The side bays of the machine need see-through guards. Each bay side is a frame of aluminium profile with a clear opening of 435 x 1,505 mm. Slots 10 mm wide and 13 mm deep run all round the opening, and a U-shaped rubber strip will line them. The frame is closed round the pane, so the pane needn't be sprung in.

Behind it a lift moves with up to 80 kg. Someone may lean on the middle of the pane with 150 N, and it must neither crack nor leave its slots. The hall's temperature varies by about 20 K.

Operators watch the stack through it. We use 40 a year.

Polycarbonate is chosen because it bends where glass or acrylic would crack. The pane is sawn from 6 mm sheet as a plain rectangle, with no holes to start a crack. In a 10 mm slot, 6 mm leaves 2 mm each side for the rubber.

It measures 457 x 1,527 mm, so each edge laps 11 mm into the slot and stops 2 mm from its bottom. Over 20 K the long side grows by 1,527 x 20 x 0.000065 = 2.0 mm, 1 mm at each end, which the rubber takes up.

Under 150 N in the middle the pane bows by about 0.185 x 150 x 435² / (2,300 x 6³) = 11 mm. That draws its long edges in by well under 1 mm, against a lap of 11.

CAD program (FreeCAD, mm):

```python
"""Pane."""

import FreeCAD as App
import Part
from FreeCAD import Vector

TUBE = 150
BASE_Z = 40
BASE_TOP = BASE_Z + TUBE
COLUMN_X = 900
TOP = 1850
PAD_T = 10
COLUMN_Z = BASE_TOP + 2 * PAD_T
P = 45
BAY_X = (COLUMN_X + TUBE / 2, 1500)
POST_X, POST_Z = (BAY_X[0] + P / 2, BAY_X[1] - P / 2), (COLUMN_Z + 2 * P, TOP - P)
PANE_T, PANE_LAP = 6, 11


def both(half):
    return -half, half


def block(x, y, z):
    """A box between two values on each axis."""
    return Part.makeBox(max(x) - min(x), max(y) - min(y), max(z) - min(z),
                        Vector(min(x), min(y), min(z)))


POST = POST_Z[1] - POST_Z[0]
PANE = (POST_X[1] - POST_X[0] - P + 2 * PANE_LAP, POST + 2 * PANE_LAP)

piece = block(both(PANE[0] / 2), both(PANE_T / 2), both(PANE[1] / 2))

result = piece
Part.show(result)
```
